- Upper housing of a toy's wired two-button control; everything else mounts in it.
- Datum: middle of the battery end, at the underside; x to the lead, z up.
- Two AA cells (14.5 x 50.5 mm at most) along x, axes at y ±7.25, z 9.
- Buttons, 4.8 mm, at x 69, y ±7.5; travel 1.2.
- Fixed contacts, 0.4 mm strip, hang under seats through 2.5 x 1.5 holes: (7.5, 0) at z 16.5; (61.4, 3.3) and (69, 0) at 17.2; (61.4, -3.3) at 13.4.
- Switch leaves: 2 mm screws at (63.7, -10) and (74.4, 10), z 15. Each leaf runs there from under the button on the other side; its tail has a notch 1.2 wide, from 2.4 past the screw.
- Twin lead, two 1.1 mm cores side by side: leaves at y 0, z 7.5, between this part and the end cover, with a knot inside against pulls.
- Two lower covers meet it at z 7.5. The end cover's screws: (64.8, 11.1), (73.2, -11.1). The battery cover opens without tools; its end wall, 1.5 thick, has windows at y ±4.1, up to z 3.
- Room: 90 x 40 x 32 with buttons.
- Child's thumbs, falls from a table; 30,000 yearly.

So many seats in one small part call for injection moulding, in ABS, which is tough and springy enough for snaps. Walls are 1.5 mm with 1° of draft, and every rib and boss stands along the mould's opening direction.

The outline is 79 x 34 mm. Over the cells the roof is at 18 mm, which clears a full-size cell by 0.25 mm. Over the switches it rises to 23 mm, for the contacts and for 3 mm sleeves that guide the buttons.

The contacts hang on oblong pegs that are melted over after fitting, so they need no screws and can't turn. Bosses take the four screws; a stepped rib keeps each leaf from turning.

Two hooks hold the battery cover. Their spring is the floor of a thumb scoop, 1 mm thick and slit at both sides. As the cover snaps on, it bends 0.53 mm over about 12 mm, 0.45 for the barb and 0.08 for the draft of the cover's wall: 1.5 x 1 x 0.53 / 12² is about 0.55 % strain. A thumb can press only above the seam, some 5 mm from the spring's root, so freeing the hooks strains it more: 3 x 1 x 0.53 / (5 x (3 x 12 - 5)) is about 1 %. ABS yields at 2 % or more, so both are safe.

The model, in build123d:

```python
"""Handset shell. staked: with the pegs melted over the contacts; otherwise as it leaves the mould."""

import functools
import math
from build123d import *

HAND_L, HAND_W, HAND_H, HEAD_H = 79, 34, 18, 23
HAND_R, EDGE_R, WALL, DRAFT = 6, 2.5, 1.5, 1
SEAM_Z = 7.5
RAMP_X = 56
SCOOP_W, SCOOP_DEPTH, SCOOP_FLANK = 13, 1.8, 40
LATCH_Y, LATCH_W, LATCH_Z = 4.1, 2.4, 3
LATCH_T, LATCH_ROOT, LATCH_SLIT, BARB = 1, 14.5, 1.2, 0.45  # the scoop's floor is the spring of both hooks
RIB = 1.1
BUTTON_X = 69
BUTTON_Y = 7.5
BUTTON_D = 4.8
BUTTON_TRAVEL = 1.2
SLEEVE_D = 7.8
SLEEVE_L = 3
CELL_Y = 7.25
CELL_Z = 9
STRIP_T = 0.4
LINK_X, TERMINAL_X = 3.9, 58.6  # the contact faces at the cells' two ends
ARM_W = 4.6
ARM_Y = 3.3
ARM_PEG_X = 61.4
LIP_H = 2.2
PLUS_END = 75.5
LEAF_T = 0.4
LEAF_Z = 15
LEAF_ANGLE = 17
LEAF_SCREW = 18.3
TAIL_NOTCH = 20.7
TAIL_END = 21.7
MINUS_Z = LEAF_Z + LIP_H
PLUS_Z = LEAF_Z - LEAF_T - BUTTON_TRAVEL
STAKE, STAKE_HEAD, STAKE_HEAD_H, LINK_PEG_X = (2.4, 1.4), (3.6, 2.6), 0.6, 7.5
TOWER_Z = 12.5
TOWERS = [(BUTTON_X - 4.2 * side, 11.1 * side) for side in (1, -1)]
LEAVES = [Pos(BUTTON_X, BUTTON_Y * side) * Rot(0, 0, -90 * side - LEAF_ANGLE) for side in (1, -1)]
CORE_D, CORE_SQUEEZE = 1.1, 0.25  # each core of the twin lead, and how far the case pinches it
CASE_PLAY = 0.1  # between mouldings


def tan(degrees):
    return math.tan(math.radians(degrees))


def outline(*points):
    """A polygon through the points, whichever way round they are given."""
    turn = sum(a[0] * b[1] - b[0] * a[1] for a, b in zip(points, points[1:] + points[:1]))
    return Polygon(*(points if turn > 0 else points[::-1]), align=None, mode=Mode.PRIVATE)


def at(x, y, angle=0):
    return Pos(x, y) * Rot(0, 0, angle)


def turned(*points):
    """A solid of revolution about z from its half section (r, z)."""
    with BuildPart(mode=Mode.PRIVATE) as p:
        with BuildSketch(Plane.XZ):
            add(outline(*points))
        revolve(axis=Axis.Z)
    return p.part


def across(x):
    """The plane square to the x axis at x; its sketch runs along y and z."""
    return Plane.YZ.offset(x)


def drafted(sketch, z0, z1, draft=DRAFT):
    """A sketch drawn at z0 that narrows on its way to z1."""
    with BuildPart(mode=Mode.PRIVATE) as p:
        extrude(Plane.XY.offset(z0) * sketch, abs(z1 - z0), dir=(0, 0, z1 - z0), taper=draft)
    return p.part


def patch(x0, x1, y0, y1):
    return outline((x0, y0), (x1, y0), (x1, y1), (x0, y1))


def handset_plan(inset, scooped=False):
    """scooped: with the recess in which a thumb presses the latch and pushes the battery cover off."""
    flare = SCOOP_W / 2 + SCOOP_DEPTH / tan(SCOOP_FLANK)
    with BuildSketch(mode=Mode.PRIVATE) as s:
        with Locations((HAND_L / 2, 0)):
            RectangleRounded(HAND_L, HAND_W, HAND_R)
        if scooped:
            add(outline((0, -flare), (SCOOP_DEPTH, -SCOOP_W / 2), (SCOOP_DEPTH, SCOOP_W / 2), (0, flare)), mode=Mode.SUBTRACT)
            fillet(s.vertices().filter_by(lambda v: abs(v.Y) < flare + 0.01), EDGE_R + 0.5)
        if inset:
            offset(amount=-inset, mode=Mode.REPLACE)
    return s.sketch


@functools.cache
def shell_form(inset=0):
    """The upper shell as a solid, or the room in it."""
    low, high, shift = HAND_H - inset, HEAD_H - inset, inset * tan(22.5)
    plan, seam = handset_plan(inset, scooped=True), Plane.XY.offset(SEAM_Z)
    with BuildPart(mode=Mode.PRIVATE) as walls:
        extrude(seam * plan, HEAD_H + 1 - SEAM_Z)
        draft(walls.faces().sort_by(Axis.Z)[1:-1], seam, DRAFT)
    with BuildPart(mode=Mode.PRIVATE) as p:
        with BuildSketch(Plane.XZ) as side:
            add(outline((-1, 0), (HAND_L + 1, 0), (HAND_L + 1, high), (RAMP_X + shift + high - low, high), (RAMP_X + shift, low), (-1, low)))
            foot, crest = side.vertices().sort_by(Axis.X)[2:4]
            fillet(foot, 3 + inset)
            fillet(side.vertices().sort_by_distance(crest)[0], 3.5 - inset)
        extrude(amount=HAND_W, both=True)
        add(walls.part, mode=Mode.INTERSECT)
        rim = [e for e in p.edges() if e.bounding_box().min.Z > low - 0.01 and not (abs(e.center().Y) < 1 and 10 < e.center().X < BUTTON_X)]
        fillet(rim, EDGE_R - inset)
    return p.part


def latch_width(y):
    return drafted(patch(-1, 5, y - LATCH_W / 2, y + LATCH_W / 2), SEAM_Z, 0)


def latch(y):
    """A hook that snaps under the battery cover's rear wall, with a ramp each way"""
    face, barb, tip, width = SCOOP_DEPTH, WALL - BARB, 0.5, latch_width(y)
    with BuildPart(mode=Mode.PRIVATE) as p:
        with BuildSketch(Plane.XZ):
            add(outline((face, SEAM_Z), (face - 0.05, LATCH_Z + 0.05), (barb, LATCH_Z - 0.35), (barb, LATCH_Z - 0.65),
                        (face - 0.05, tip), (face + LATCH_T - 0.2, tip), (face + LATCH_T, SEAM_Z)))
        extrude(amount=HAND_W, both=True)
        add(width, mode=Mode.INTERSECT)
    return p.part


def latch_relief():
    """Thins the scoop's floor and slits it at both sides: the hooks spring over 12 mm, at 0.6% of strain as the cover snaps on"""
    inner, back = LATCH_Y + LATCH_W / 2, SCOOP_DEPTH + LATCH_T
    right = (back, inner), (0.8, inner), (0.8, inner + LATCH_SLIT), (5, inner + LATCH_SLIT)
    return drafted(outline(*right, *((x, -y) for x, y in right[::-1])), SEAM_Z, LATCH_ROOT, 0.7)


def contact_seats():
    """Where each contact is staked into the shell: its place and its seat's height."""
    return [(at(LINK_PEG_X, 0), HAND_H - WALL), (at(ARM_PEG_X, ARM_Y, 90), MINUS_Z), (at(BUTTON_X, 0, 90), MINUS_Z),
            (at(ARM_PEG_X, -ARM_Y, 90), PLUS_Z)]


def lead_notch():
    """The hole that pinches the lead between shell and end cover; the lead's knot bears on the wall behind it."""
    with BuildPart(mode=Mode.PRIVATE) as p:
        with BuildSketch(across(HAND_L - 3)):
            with Locations((0, SEAM_Z)):
                SlotOverall(2 * (CORE_D + CORE_SQUEEZE), CORE_D - CORE_SQUEEZE)
        extrude(amount=4)
    return p.part


def oblong(length, width):
    with BuildSketch(mode=Mode.PRIVATE) as s:
        SlotOverall(length, width)
    return s.sketch


staked = True

head_roof, back = HEAD_H - WALL, TERMINAL_X + STRIP_T
form, room = shell_form(), shell_form(WALL)
inside = [Pos(BUTTON_X, side * BUTTON_Y, HEAD_H) * turned((0, -SLEEVE_L), (SLEEVE_D / 2 - 0.05, -SLEEVE_L), (SLEEVE_D / 2, 0), (0, 0)) for side in (1, -1)]
for side in (1, -1):  # ribs behind the contact plates at both ends of the cells
    inside.append(drafted(patch(back + 0.1, back + 0.1 + RIB, side * (ARM_Y + ARM_W / 2 + 0.3), side * HAND_W / 2), SEAM_Z, HEAD_H, -0.5))
    inside.append(drafted(patch(WALL, LINK_X - STRIP_T - CASE_PLAY, side * SCOOP_W / 2, side * (CELL_Y + RIB / 2)), SEAM_Z, HAND_H, -0.5))
for place, z in contact_seats()[1:]:  # crossed ribs above each peg but the link's
    inside += [drafted(place * patch(-a, a, -b, b), z, HEAD_H, -0.5) for a, b in ((2.2, 0.75), (0.45, 1.3))]
inside.append(drafted(patch(PLUS_END - RIB, HAND_L, -RIB / 2, RIB / 2), PLUS_Z, HEAD_H, -0.5))
for leaf in LEAVES:  # a rib ties each leaf's boss to the wall, and its step in the leaf's notch keeps the leaf from turning
    inside.append(drafted(leaf * patch(LEAF_SCREW, TAIL_END + 4, -RIB / 2, RIB / 2), LEAF_Z, HEAD_H, -0.5))
    inside.append(drafted(leaf * patch(TAIL_NOTCH + CASE_PLAY, TAIL_END + 4, -RIB / 2, RIB / 2), LEAF_Z, LEAF_Z - 1, 3))
screwed = [(Pos(x, y), TOWER_Z) for x, y in TOWERS] + [(leaf * Pos(LEAF_SCREW, 0), LEAF_Z) for leaf in LEAVES]
inside += [place * turned((0, z), (2, z), (2.1, HEAD_H), (0, HEAD_H)) for place, z in screwed]
cradles = [drafted(patch(x - RIB / 2, x + RIB / 2, -HAND_W / 2, HAND_W / 2), CELL_Z + 3.5, HAND_H, -DRAFT) for x in (18, 44)]
pilots = [place * turned((0, z), (0.85, z), (0.75, head_roof), (0, head_roof)) for place, z in screwed]
hooks, relief, notch = [latch(y) for y in (-LATCH_Y, LATCH_Y)], latch_relief(), lead_notch()
r, foot = BUTTON_D / 2 + 0.12, HEAD_H - SLEEVE_L
bore = turned((0, foot), (r + 0.2, foot), (r, foot + 0.2), (r, HEAD_H - 0.4), (r + 0.4, HEAD_H), (0, HEAD_H))
with BuildPart(mode=Mode.PRIVATE) as ribs:
    add(cradles)
    with Locations((HAND_L / 2, -CELL_Y, CELL_Z), (HAND_L / 2, CELL_Y, CELL_Z)):
        Cylinder(CELL_Y + CASE_PLAY, HAND_L, rotation=(0, 90, 0), mode=Mode.SUBTRACT)
    add(inside)
with BuildPart(mode=Mode.PRIVATE) as hollow:
    add(room)
    add(ribs.part, mode=Mode.SUBTRACT)
with BuildPart() as p:
    add(form)
    add([hollow.part, notch], mode=Mode.SUBTRACT)
    add(relief, mode=Mode.SUBTRACT)
    add(hooks)
    with Locations((BUTTON_X, BUTTON_Y), (BUTTON_X, -BUTTON_Y)):
        add(bore, mode=Mode.SUBTRACT)
    add(pilots, mode=Mode.SUBTRACT)
    for place, z in contact_seats():
        peg, head = place * oblong(*STAKE), place * oblong(*STAKE_HEAD)
        extrude(Plane.XY.offset(z) * peg, -STRIP_T)
        extrude(Plane.XY.offset(z - STRIP_T) * (head if staked else peg), -STAKE_HEAD_H * (1 if staked else head.area / peg.area))

result = p.part
```
